Behind a robot's forearm, one motor rolls the forearm through a hollow reducer, while the shaft for another axis runs through the middle. This gear drives the reducer's input and also supports that shaft.

Datum: the end face of the input hub, plus toward the motors.

- Hub: 63.96 mm outside, six M4 threads on a 52 mm circle.
- Pinion: 22 teeth, module 2, 20°, 66 mm away, teeth from +4 to +18.
- The shaft turns at its own speed in a 6805 bearing (25 × 37 × 7) at +10 to +17. A lip seal (30 × 40 × 7) at 0 to +7 keeps grease out of the forearm.
- Up to about 20 N m, reversing; 1,700 rpm; greased.
- Room: 100 mm across, up to +20.
- Build rate: 1,000 a year.

An axis distance of 66 mm and a 22-tooth pinion of module 2 give 44 teeth: pitch diameter 88 mm, tips 92, 4 mm clear all round. The teeth are 12 mm wide, 1 mm inside the pinion's at each end, and carry 20 / 0.044 ≈ 450 N. I use 16MnCr5, hobbed, case-hardened and ground.

The gear is 20 mm long. Its bore has steps for each neighbour. A 64 mm recess, 3 mm deep, centres it on the hub. A 40 mm seat holds the lip seal. A 34 mm shoulder backs the bearing, whose seat is 0.009 mm under 37 mm, so the outer ring can't creep. Beside the teeth the body is 76 mm across, which leaves a 6 mm wall round the hub.

Six M4 heads are sunk 7 mm. Their pockets stay 3 mm outside the bearing's seat.

The part in build123d (millimetres):

```python
"""J4 centre gear. The end face of the input hub, the brief's datum, is at z = 3; +z points toward the motors."""

import math
from dataclasses import dataclass
from typing import NamedTuple
from build123d import *

SUB = Mode.SUBTRACT
PITCH = {3: 0.5, 4: 0.7, 5: 0.8, 6: 1, 8: 1.25, 10: 1.5, 12: 1.75, 16: 2, 20: 2.5}
STOCK = 3  # left on a cast face that is machined
DRAFT = 1.5
BORED, MILLED = 100, 0.06  # a seat too large for the boring head is milled, and this much wider
TIGHT = 0.009
BREAK = 0.5  # chamfer on turned edges and at the mouths of seats
LEAD_ANGLE = 30
BACKLASH = 0.04


class Cut(NamedTuple):
    """A machined feature on the face that looks along way, at level. Spots are in the two other coordinates."""
    kind: str  # face, seat (a fit), recess, drill, tap, ream, slot (for a pin), track (a groove), or behind: the back of a flange, in to d
    way: str
    level: float
    spots: list  # for a face: the circles that its outline runs round; for a track: its floor; for a slot: the centres of its two ends
    d: float = 0
    depth: float = 0
    over: float = 0  # it starts this far above the face
    pitch: float = 0  # of a fine thread
    frame: Location = Location()
    lead: float = 0  # length of a seat's lead-in for a seal


class Round(NamedTuple):
    """A turned shape from z = start. Each step is (d, to z), or (d, d at its end, to z) for a cone."""
    start: float
    outside: tuple
    inside: tuple = ()


class Spur(NamedTuple):
    module: float
    teeth: int
    z0: float
    z1: float
    backlash: float = BACKLASH


@dataclass(frozen=True, eq=False)
class Reducer:
    """Carrier face on z = 0, the rest toward -z. front and seat: the two faces of the case's rim."""
    rim: float
    front: float
    seat: float
    pilot: float
    length: float
    case_holes: list
    case_screw: int
    grip: float
    carrier: float
    spigot: float
    carrier_holes: list
    carrier_screw: int
    hub: float
    bore: float
    tail: float
    case_dowel: tuple
    case_dowels: list
    carrier_dowel: tuple
    carrier_dowels: list
    zero: float  # where the zero mark stands on the rim
    outlet: float = None  # and where the grease comes out, behind the main bearings


def polar(r, angle, centre=(0, 0)):
    return centre[0] + r * math.cos(math.radians(angle)), centre[1] + r * math.sin(math.radians(angle))


def circle(d, count, centre=(0, 0), first=None):
    """A bolt circle; it straddles the X axis unless first gives an angle."""
    return [polar(d / 2, (180 / count if first is None else first) + 360 * k / count, centre) for k in range(count)]


def inset(circles, by):
    return [(a, b, r - by) for a, b, r in circles]


CAP_HEAD = {3: (5.5, 2.5), 4: (7, 3), 5: (8.5, 4), 6: (10, 5), 8: (13, 6), 10: (16, 8), 12: (18, 10), 16: (24, 14), 20: (30, 17)}  # ISO 4762: head, key
B6805 = (25, 37, 7)
DOWEL_6 = (6, 16)
SEAL_STUB = (30, 40, 7)
R4 = Reducer(162, 4, 46, 124, 70, circle(143, 12), 8, 26, 112, 70, circle(96, 12), 8, 64, 40, 61, DOWEL_6, [(71.5, 0)], DOWEL_6, [(48, 0)], 180, -90)
J4_WHEEL = Spur(2, 44, 8, 20)
J4_GEAR_HOLES = circle(52, 6)
GEAR_PILOT, GEAR_GRIP = 3, 10


def point(way, level, a, b):
    return Vector({"X": (level, a, b), "Y": (a, level, b), "Z": (a, b, level)}[way[1]])


def sign(way):
    return 1 if way[0] == "+" else -1


def on(way, level, spot=(0, 0), turn=0):
    """The place on a face whose Z looks along way."""
    return Plane(point(way, level, *spot), point(way, 0, *polar(1, turn)), point(way, sign(way), 0, 0)).location


def arcs(circles):
    """Start, middle and end of each arc of a line that runs anticlockwise round circles; a negative radius is a hollow."""
    normals = [math.degrees(math.atan2(q[1] - p[1], q[0] - p[0]) - math.acos((p[2] - q[2]) / math.dist(p[:2], q[:2]))) for p, q in zip(circles, circles[1:] + circles[:1])]
    out = []
    for (a, b, r), came, goes in zip(circles, normals[-1:] + normals, normals):
        turn = (goes - came) % 360 - 360 * (r < 0)
        out.append([polar(r, came + turn * f, (a, b)) for f in (0, 0.5, 1)])
    return out


def outline(circles, way="+Z", level=0):
    if len(circles) == 1:
        return Face(Wire.make_circle(circles[0][2], Plane(on(way, level, circles[0][:2]))))
    bends = [[point(way, level, *p) for p in arc] for arc in arcs(circles)]
    return Face(Wire([e for p, q in zip(bends, bends[1:] + bends[:1]) for e in (Edge.make_three_point_arc(*p), Edge.make_line(p[2], q[0]))]))


def pad(circles, way, level, height, edge=0, draft=DRAFT):
    """An outline raised along way with draft, its far edge rounded."""
    top = level + sign(way) * height
    solid = Solid.make_loft([outline(circles, way, level).outer_wire(), outline(inset(circles, height * math.tan(math.radians(draft))), way, top).outer_wire()], True)
    if not edge:
        return solid
    return solid.fillet(edge, solid.faces().sort_by(Axis((0, 0, 0), point(way, sign(way), 0, 0)))[-1].edges())


def prism(circles, way, level, height, mode=Mode.ADD):
    extrude(outline(circles, way, level), height, point(way, sign(way), 0, 0), mode=mode)


def block(x0, x1, y0, y1, z0, z1):
    return Solid.make_box(x1 - x0, y1 - y0, z1 - z0, Plane((x0, y0, z0)))


def spun(points, at=Location()):
    """A solid of revolution from (r, z) or (r, z, radius of that corner)."""
    face = Face(Wire.make_polygon([(p[0], 0, p[1]) for p in points]))
    for r, z, blend in (p for p in points if len(p) == 3):
        face = face.fillet_2d(blend, [face.vertices().sort_by_distance((r, 0, z))[0]])
    return Solid.revolve(face, 360, Axis.Z).moved(at)


def profile(shape):
    """The half section of a Round, with its square outer edges chamfered."""
    def side(steps):
        starts = [shape.start] + [step[-1] for step in steps]
        return [p for z, step in zip(starts, steps) for p in ((step[0] / 2, z), (step[-2] / 2, step[-1]))]
    ring = side(shape.outside) + side(shape.inside or [(0, shape.outside[-1][-1])])[::-1]
    ring = [Vector(p) for p, q in zip(ring, ring[1:] + ring[:1]) if math.dist(p, q) > 1e-6]
    out = []
    for before, p, after in zip(ring[-1:] + ring, ring, ring[1:] + ring[:1]):
        u, v = p - before, after - p
        square = p.X > 0 and min(u.length, v.length) > 2.4 * BREAK and u.normalized().cross(v.normalized()).Z > 0.999 and abs(u.X * u.Y) < 1e-6
        out += [p - u.normalized() * BREAK, p + v.normalized() * BREAK] if square else [p]
    return [(p.X, p.Y) for p in out]


def turned(shape):
    revolve(Face(Wire.make_polygon([(r, 0, z) for r, z in profile(shape)])), Axis.Z)


def tap_drill(cut):
    """Diameter and depth of the hole under a thread."""
    pitch = cut.pitch or PITCH[cut.d]
    return round(cut.d - pitch + 0.01, 1), cut.depth + 2 * pitch


def as_cut(cut):
    return round(cut.d + MILLED * (cut.kind == "seat" and cut.d > BORED), 3)


def flare(lead):
    """How much a lead-in widens its seat, a side."""
    return round(lead * math.tan(math.radians(LEAD_ANGLE)), 3)


def slot_outline(ends, r):
    return [(*end, r) for end in ends]


def machine(cuts):
    """Takes faces, seats and holes out of the part being built."""
    for cut in cuts:
        r = as_cut(cut) / 2
        if cut.kind == "face":
            tool = Solid.extrude(outline(cut.spots, cut.way, cut.level), point(cut.way, sign(cut.way) * (cut.over or 2 * STOCK), 0, 0))
            add(tool.moved(cut.frame), mode=SUB)
            continue
        if cut.kind == "track":
            extrude(on(cut.way, cut.level) * cut.spots[0], cut.over, point(cut.way, sign(cut.way), 0, 0), mode=SUB)
            continue
        if cut.kind == "behind":
            add(spun([(r, -cut.depth), (r + 30, -cut.depth), (r + 30, -cut.depth - 2 * STOCK), (r, -cut.depth - 2 * STOCK)], on(cut.way, cut.level)), mode=SUB)
            continue
        if cut.kind == "slot":
            for ends in cut.spots:
                prism(slot_outline(ends, r), cut.way, cut.level - sign(cut.way) * cut.depth, cut.depth, SUB)
                add(pad(slot_outline(ends, r - BREAK), cut.way, cut.level - sign(cut.way) * 2 * BREAK, 3 * BREAK, draft=-45), mode=SUB)
            continue
        wall = [(r, cut.over), (r, -cut.depth)]
        if cut.kind == "seat":
            wall = [(r + (flare(cut.lead) or BREAK), 0), (r, -(cut.lead or BREAK)), (r, -cut.depth)]
        if cut.kind == "tap":
            core, deep = tap_drill(cut)
            wall += [(core / 2, -cut.depth), (core / 2, -deep)]
        tool = spun([(0, wall[0][1]), *wall, (0, wall[-1][1])])
        add([tool.moved(cut.frame * on(cut.way, cut.level, spot)) for spot in cut.spots], mode=SUB)


def clear(d):
    """ISO 273 clearance hole."""
    return {3: 3.4, 4: 4.5, 5: 5.5, 6: 6.6, 8: 9, 10: 11, 12: 13.5, 16: 17.5, 20: 22}[d]


def sunk(way, level, spots, screw, height, grip):
    """Counterbored holes through height, with grip left under each head."""
    return [Cut("recess", way, level, spots, CAP_HEAD[screw][0] + 1.5, height - grip), Cut("drill", way, level - sign(way) * (height - grip), spots, clear(screw), grip)]


def tooth_half(module, teeth, r, backlash=BACKLASH):
    """Half the angle, in degrees, of a 20 degree involute tooth at radius r."""
    pressure = math.radians(20)
    here = math.acos(min(1, module * teeth / 2 * math.cos(pressure) / r))
    return math.degrees((math.pi / 2 - backlash / module) / teeth + math.tan(pressure) - pressure - math.tan(here) + here)


def spur_teeth(gear):
    """Cuts the gaps; a tooth stands on +X."""
    module, teeth = gear.module, gear.teeth
    pitch = module * teeth / 2
    root, tip = pitch - 1.25 * module, pitch + 1.1 * module
    foot = max(root, pitch * math.cos(math.radians(20)))
    at = lambda r, side: Vector(*polar(r, side * (180 / teeth - tooth_half(module, teeth, r, gear.backlash))), gear.z0)
    edges = [Edge.make_line(at(r, -1), at(r, 1)) for r in (root, tip)]
    for side in (-1, 1):
        edges.append(Edge.make_three_point_arc(at(foot, side), at(0.55 * foot + 0.45 * tip, side), at(tip, side)))
        if foot > root:
            edges.append(Edge.make_line(at(root, side), at(foot, side)))
    gap = Face(Wire(edges))
    extrude([gap.rotate(Axis.Z, (k + 0.5) * 360 / teeth) for k in range(teeth)], gear.z1 - gear.z0, (0, 0, 1), mode=SUB)


def keyway(key, d, z0, z1):
    add(block(0, d / 2 + key.in_hub, -key.w / 2, key.w / 2, z0, z1), mode=SUB)


def tip(gear):
    return gear.module * (gear.teeth + 2)


def gear_screws(gear, spots, screw):
    return sunk("+Z", gear.z1, spots, screw, gear.z1 - GEAR_PILOT, GEAR_GRIP)


J4_GEAR = Round(0, ((76, J4_WHEEL.z0), (tip(J4_WHEEL), J4_WHEEL.z1)), ((R4.hub, GEAR_PILOT), (SEAL_STUB[1], GEAR_PILOT + SEAL_STUB[2]), (34, J4_WHEEL.z1 - B6805[2]), (B6805[1] - TIGHT, J4_WHEEL.z1)))
J4_GEAR_CUTS = gear_screws(J4_WHEEL, J4_GEAR_HOLES, 4)
shape = J4_GEAR
cuts = J4_GEAR_CUTS
teeth = J4_WHEEL
hub_key = None

with BuildPart() as part:
    turned(shape)
    if teeth:
        spur_teeth(teeth)
    if hub_key:
        keyway(hub_key, min(step[0] for step in shape.inside), shape.start, shape.inside[-1][-1])
    machine(cuts)

result = part.part
```
